At the rear of a robot two winch motors stand side by side in front of an upright plate, which also holds the main switch where a hand can reach it from behind.

Datum: the middle of the rear rail's top; y to the right, z up.
- Rail: 25 mm square tube, open to M6 screws from below at y = -54, -20 and 54.
- Motors: flat backs against the plate's front, M4 threads at y = ±20 and ±40, z = 74, and at y = ±30, z = 41.
- Switch: body in front of the plate, against its front face, with M3 threads at y = 18 ± 26.2, z = 13. Its rocker, 37 wide and 17 high, is centred between them and reaches 18.5 mm rearwards from that face.
- Each motor stalls at 14 N m about the y axis. The winch shaft then also pulls each one forwards with 340 N, at z = 59.
- Apart from the rocker, nothing may stand out more than 2 mm from the rear face, where it could catch other robots.
- One a year.

The plate stands on its edge, so the screws from the rail must thread into that edge. This sets the thickness: 10 mm leaves 2 mm of metal on each side of an M6 thread. The outline, 124 x 83 mm, is laser-cut from 6061-T6 and reaches 9 mm above the upper motor screws.

Both motors stalled twist the plate with 28 N m, and the shaft's pull adds 680 N x 59 mm = 40 N m. With a 5 mm lever from the screws to the plate's edge, each of the three M6 screws takes about 4.5 kN. At the switch notch the plate is still 85 mm wide, and bends with only 48 MPa.

The notch is 38.5 mm wide and 22.5 high, open at the bottom because the rocker sits just above the rail. The rocker still stands 8.5 mm proud for a finger. The six motor holes are countersunk, so beside the rocker only the switch's two low button heads stand out. The threads in the edge are 18 mm deep.

CAD program (build123d, mm):

```python
"""Middle plate."""

from build123d import *

HEIGHT = 203
CLEARANCE = 30  # to the floor
TOP = CLEARANCE + HEIGHT
CLEAR = {3: 3.4, 4: 4.5, 5: 5.5, 6: 6.6}  # clearance holes, ISO 273 medium
SUNK = {3: 6.8, 4: 9, 5: 11.2, 6: 13.5}  # countersinks for ISO 10642
WINCH_Z = 292
MIDDLE_PLATE = (10, 124, 83)
MIDDLE_BOLTS = (-54, -20, 54)
WINCH_MOTOR_Y = 30
WINCH_MOTOR_SCREWS = [(-10, 15), (10, 15), (0, -18)]  # y and z from the output
SWITCH_Y, SWITCH_Z, SWITCH_ROCKER = 18, 246, (17, 37, 16)
SWITCH_SCREW = 26.2
X = Vector(1, 0, 0)
Z = Vector(0, 0, 1)
UP = (Align.CENTER, Align.CENTER, Align.MIN)
DRILL_LIST = []  # diameter, depth, way, mouth and countersink of each hole drawn


def holes(d, depth, way, *points, sunk=0):
    """Drills the part in work from each point along way; sunk is the countersink's diameter."""
    DRILL_LIST.extend((d, depth, way, Vector(point), sunk) for point in points)
    with Locations(*(Plane(point, z_dir=way) for point in points)):
        Cylinder(d / 2, depth, align=UP, mode=Mode.SUBTRACT)
        if sunk:
            Cone(sunk / 2, d / 2, (sunk - d) / 2, align=UP, mode=Mode.SUBTRACT)


t, w, h = MIDDLE_PLATE
mounts = [(t / 2, side * WINCH_MOTOR_Y + y, WINCH_Z + z - TOP) for side in (-1, 1) for y, z in WINCH_MOTOR_SCREWS]
with BuildPart() as part:
    with BuildSketch(Plane.YZ):
        Rectangle(w, h, align=(Align.CENTER, Align.MIN))
        fillet(vertices().group_by(Axis.Y)[-1], 2)
        with Locations((SWITCH_Y, 0)):
            RectangleRounded(SWITCH_ROCKER[1] + 1.5, 2 * (SWITCH_Z - TOP) + SWITCH_ROCKER[0] + 2, 1.5, mode=Mode.SUBTRACT)
    extrude(amount=t / 2, both=True)
    holes(CLEAR[4], t, -X, *mounts, sunk=SUNK[4])
    holes(CLEAR[3], t, -X, *((t / 2, SWITCH_Y + k * SWITCH_SCREW, SWITCH_Z - TOP) for k in (-1, 1)))
    holes(6, 18, Z, *((0, y, 0) for y in MIDDLE_BOLTS))

result = part.part
```
